This is the lower half of a dog bed's corner. Datum: the corner screw's axis, at the top plane, z = 0.

- **Rails:** two, 25 mm square, centred on +x and +y. They start 16 mm out, with undersides at z = -12 and 10 mm holes 35 mm along, 5 mm outward. Cloth pulls each end inward with about 565 N, and crosses the top plane.
- **Upper half:** arms 32 mm wide, reaching x, y = 43. Its 14 mm boss bears at z = 0. Its pegs end at z = -3 and take 4.2 x 25 screws from below (8 mm heads, 3.4 mm points), with at least 10 mm of full thread.
- **Leg:** 25 mm tube, top at z = -3, drawn up by an M6 screw with 1.67 kN. Bore 22, hub 12, three 1.8 mm spokes, one along +x. It must not turn.

One leg sees 500 N down, or 125 N sideways 131.5 mm below datum. Outdoor use; 80,000 a year.

Rails come from above and the leg from below, so everything can open along one mould pull. I mould it in PA6-GF30, which is stiff and does not rust.

The seats' inner walls take the cloth's pull. They run straight up to the top plane so that a rail cannot roll, and a 2.5 mm gusset backs them. Its edge is rounded where the cloth sags over it. Pegs 3 mm high and 8.8 mm wide leave the rail's end room to turn. The 2.4 mm floor under them gives the screws 10.2 mm of full thread.

The leg's socket is 18 mm deep under a 3 mm roof. Its bore is 25.3 mm at the roof, wider below, with four crush ribs 24.9 mm across at the roof. Only these grip, so the screw can draw the leg home. Three curved keys enter the leg's cells and stop it turning. Their 70 degree points steer the spokes aside.

The underside is cored and ribbed, and hides the screw heads.

The model, in FreeCAD:

```python
"""Corner base."""

import FreeCAD as App
import Part
from FreeCAD import Vector
from math import cos, radians, sin, sqrt, tan

CORNER_W, ARM, CORNER_R, INNER_R = 32, 59, 14, 1
CAP_H = 16
BASE_H = 21
END_R = 0.8
GUSSET_T = 2.5
GUSSET_R = 1
DRAFT, BORE_DRAFT, PIN_DRAFT, LEAD_IN = 1, 0.75, 0.5, 0.8
WALL, FLOOR, SOCKET_WALL = 3, 2.4, 2.2
RIB, RIB_AT, POCKET_R, ROOT_R = 1.7, 1, 0.8, 0.6
SEAT_W, SEAT_R = 26, 1.5  # leaves a rail's end room to turn as the rail bows
SEAT_OFFSET = 0.3  # outward: the deck pulls each rail against the inner wall
GUSSET_END = 19  # from a rail's middle to the edge of the base's gusset, at the arm's tip
STOP = 16
LEG_PLAY = 0.3  # the socket is a slow taper, this much wider than the leg at its roof
CRUSH_RIBS, CRUSH_R, LEG_GRIP = 4, 2, 0.1  # only its crush ribs are tight on the leg, so that the screw can draw it home
KEY_L, KEY_T, KEY_SPAN = 17.5, 2.2, 90  # curved keys enter the leg's cells, so that it cannot turn with its screw
KEY_POINT, KEY_TIP_R = 70, 0.5  # degrees between the flanks of a key's point, which steer the leg's spokes
SCREW_HOLE_D = 6.6
TIE_AT, TIE_OUT = 35, 5  # along the arm, and outward of the rail's middle, clear of its channel
TIE_HOLE_D = 4.6
PEG_D = 8.8
BASE_PEG_H = 3
RAIL = 25
LEG_D = 25
LEG_WALL = 1.5
SPOKES = 3
HUB_D = 12
HALF = CORNER_W / 2
REACH = ARM - HALF
RAIL_TOP = CAP_H - WALL
SEAT_DEPTH = RAIL - RAIL_TOP
LEG_BORE = LEG_D - 2 * LEG_WALL
TIES = [(TIE_AT, -TIE_OUT), (-TIE_OUT, TIE_AT)]
UP = Vector(0, 0, 1)


def outline(corner, radius, points, z=0):
    """A closed wire through the points and a rounded corner at (corner, corner)."""
    end = corner + radius
    middle = end - radius * sqrt(0.5)
    arc = Part.Arc(Vector(corner, end, z), Vector(middle, middle, z), Vector(end, corner, z))
    path = Part.makePolygon([
        Vector(end, corner, z),
        *[Vector(x, y, z) for x, y in points],
        Vector(corner, end, z),
    ])
    return Part.Wire([arc.toShape(), *path.Edges])


def elbow(half, reach):
    """The L of a corner's plan, with arms 2 x half wide."""
    square = outline(-half, CORNER_R - HALF + half, [(reach, -half), (reach, reach), (-half, reach)])
    notch = outline(half, INNER_R + HALF - half, [(ARM, half), (ARM, ARM), (half, ARM)])
    return Part.Face(square).extrude(UP).cut(Part.Face(notch).extrude(UP))


def upright_edges(shape):
    return [e for e in shape.Edges if e.BoundBox.ZLength > 0.5]


def recesses(plan, mouth, root, draft):
    """Drafted pockets between two heights, rounded at the root. plan(margin) is a slab of them, drawn in by the margin."""
    lean = abs(root - mouth) * tan(radians(draft))
    wide, narrow = [
        [f.OuterWire.translated(Vector(0, 0, z)) for f in plan(margin).Faces if f.CenterOfMass.z < 0.1]
        for margin, z in [(0, mouth), (lean, root)]
    ]
    pockets = []
    for sections in zip(wide, narrow):
        pocket = Part.makeLoft(list(sections), True, True)
        root_edges = [e for e in pocket.Edges if abs(e.CenterOfMass.z - root) < 0.1]
        pockets.append(pocket.makeFillet(ROOT_R, root_edges))
    return pockets


def peg(height):
    """Stands on z = 0 and enters a rail's hole."""
    lean = tan(radians(BORE_DRAFT))
    shoulder = height - LEAD_IN
    shoulder_r = PEG_D / 2 - shoulder * lean
    shank = Part.makeCone(PEG_D / 2, shoulder_r, shoulder)
    tip = Part.makeCone(shoulder_r, PEG_D / 2 - height * lean - LEAD_IN, LEAD_IN, Vector(0, 0, shoulder))
    return shank.fuse(tip)


def leg_key():
    """A curved key across +x, which hangs from z = 0 and ends in a rounded point."""
    middle = (LEG_BORE + HUB_D) / 4
    c, s = cos(radians(KEY_SPAN / 2)), sin(radians(KEY_SPAN / 2))

    def section(r, z):
        inner, outer = middle - r, middle + r
        path = [Vector(x, y, z) for x, y in [
            (inner * c, -inner * s),
            (inner, 0),
            (inner * c, inner * s),
            (middle * c - r * s, middle * s + r * c),
            (outer * c, outer * s),
            (outer, 0),
            (outer * c, -outer * s),
            (middle * c - r * s, -middle * s - r * c),
            (inner * c, -inner * s),
        ]]
        return Part.Wire([Part.Arc(*path[i:i + 3]).toShape() for i in range(0, 8, 2)])

    lean = KEY_L * tan(radians(DRAFT))
    key = Part.makeLoft([section(KEY_T / 2, 0), section(KEY_T / 2 - lean, -KEY_L)], True, True)
    half = KEY_L * tan(radians(KEY_POINT / 2))
    flanks = Part.makePolygon([Vector(0, -half, 0), Vector(0, 0, -KEY_L), Vector(0, half, 0), Vector(0, -half, 0)])
    point = Part.Face(flanks).extrude(Vector(LEG_D / 2, 0, 0))
    tip = min(point.Edges, key=lambda e: e.CenterOfMass.z)
    return key.common(point.makeFillet(KEY_TIP_R, [tip]))


def leg_socket():
    """The room for the leg's top, with the crush ribs and keys standing in it."""
    depth = BASE_H - WALL
    lean = depth * tan(radians(PIN_DRAFT))
    room_r = (LEG_D + LEG_PLAY) / 2
    room = Part.makeCone(room_r + lean, room_r, depth, Vector(0, 0, -BASE_H))
    rib = Part.makeCone(
        CRUSH_R - lean, CRUSH_R, depth, Vector((LEG_D - LEG_GRIP) / 2 + CRUSH_R, 0, -BASE_H)
    )
    for i in range(CRUSH_RIBS):
        room = room.cut(rib.rotated(Vector(), UP, i * 360 / CRUSH_RIBS))
    key = leg_key().translated(Vector(0, 0, -WALL))
    for i in range(SPOKES):
        room = room.cut(key.rotated(Vector(), UP, (i + 0.5) * 360 / SPOKES))
    return room


def underside_pockets(margin):
    leg = Part.makeCylinder(LEG_D / 2 + WALL + margin, 1).rotated(Vector(), UP, 180)
    length, width = 2 * ARM, RIB + 2 * margin
    start, side = RIB_AT - length / 2, RIB_AT - width / 2
    slab = elbow(HALF - WALL - margin, REACH - WALL - margin).cut([
        leg,
        Part.makeBox(length, width, 1, Vector(start, side, 0)),
        Part.makeBox(width, length, 1, Vector(side, start, 0)),
    ])
    # the inner corner is round already
    corners = [
        e for e in upright_edges(slab)
        if max(abs(e.CenterOfMass.x - HALF), abs(e.CenterOfMass.y - HALF)) > 4
    ]
    return slab.makeFillet(POCKET_R - margin, corners)


def base_body():
    """The base's outside and underside, before the seats are sunk into it."""
    def plan(depth):
        lean = depth * tan(radians(DRAFT))
        half, reach = HALF - lean, REACH - lean
        gusset_end = GUSSET_END - lean * tan(radians(22.5))
        return outline(
            -half,
            CORNER_R - lean,
            [(reach, -half), (reach, gusset_end), (gusset_end, reach), (-half, reach)],
            -depth,
        )

    body = Part.makeLoft([plan(0), plan(BASE_H)], True, True)

    # a gusset backs the seats' inner walls and the mesh's corner
    def below_gusset(depth):
        lean = depth * tan(radians(DRAFT))
        inner = HALF - lean
        return outline(inner, INNER_R + lean, [(ARM, inner), (ARM, ARM), (inner, ARM)], -depth)

    body = body.cut(Part.makeLoft([below_gusset(GUSSET_T), below_gusset(BASE_H)], True, True))
    ends = [
        e for e in body.Edges
        if max(e.CenterOfMass.x, e.CenterOfMass.y) > REACH - 0.5
        and -BASE_H + 1 < e.CenterOfMass.z < -GUSSET_T - 1
    ]
    body = body.makeFillet(END_R, ends)

    # ribbed underside, which hides the rail screws' heads
    body = body.cut(recesses(underside_pockets, -BASE_H, -SEAT_DEPTH - FLOOR, DRAFT))
    return body.cut(leg_socket())


def rail_seat():
    """The room for a rail's end in the arm along x. Its inner wall runs straight up to the cloth, so that the rail cannot roll."""
    lean, outer = SEAT_DEPTH * tan(radians(DRAFT)), -SEAT_W / 2 - SEAT_OFFSET
    section = Part.makePolygon([Vector(STOP - lean, y, z) for y, z in [
        (outer, 0),
        (outer + lean, -SEAT_DEPTH),
        (RAIL / 2, -SEAT_DEPTH),
        (RAIL / 2 + lean, 0),
        (outer, 0),
    ]])
    room = Part.Face(section).extrude(Vector(ARM + lean, 0, 0))
    bottom = [e for e in room.Edges if e.BoundBox.XLength > 1 and e.CenterOfMass.z < -SEAT_DEPTH / 2]
    room = room.makeFillet(SEAT_R, bottom)
    side = Part.makePolygon([Vector(x, RAIL, z) for x, z in [
        (STOP - lean, 0),
        (STOP, -SEAT_DEPTH),
        (STOP + ARM, -SEAT_DEPTH),
        (STOP + ARM, 0),
        (STOP - lean, 0),
    ]])
    return room.common(Part.Face(side).extrude(Vector(0, -2 * RAIL, 0)))


def shoulder_pockets(margin):
    half = STOP - WALL - margin
    slab = Part.makeBox(2 * half, 2 * half, 1, Vector(-half, -half, 0)).cut([
        Part.makeBox(STOP, STOP, 1, Vector(-STOP, -STOP, 0)),
        Part.makeCylinder(LEG_D / 2 + SOCKET_WALL + margin, 1),
    ])
    return slab.makeFillet(POCKET_R - margin, upright_edges(slab))


seat = rail_seat()
part = base_body().cut(seat).cut(seat.mirror(Vector(), Vector(1, -1, 0)))

# the cloth sags over this edge
gusset_middle = (REACH + GUSSET_END) / 2
gusset_edge = min(
    part.Edges, key=lambda e: (e.CenterOfMass - Vector(gusset_middle, gusset_middle, 0)).Length
)
part = part.makeFillet(GUSSET_R, [gusset_edge])

for x, y in TIES:
    part = part.fuse(peg(BASE_PEG_H).translated(Vector(x, y, -SEAT_DEPTH)))
for x, y in TIES:
    part = part.cut(Part.makeCylinder(TIE_HOLE_D / 2, BASE_H, Vector(x, y, -BASE_H)))

# cored shoulders round the socket
part = part.cut(recesses(shoulder_pockets, 0, -SEAT_DEPTH, BORE_DRAFT))
part = part.cut(Part.makeCylinder(SCREW_HOLE_D / 2, BASE_H, Vector(0, 0, -BASE_H)))

result = part.removeSplitter()
Part.show(result)
```
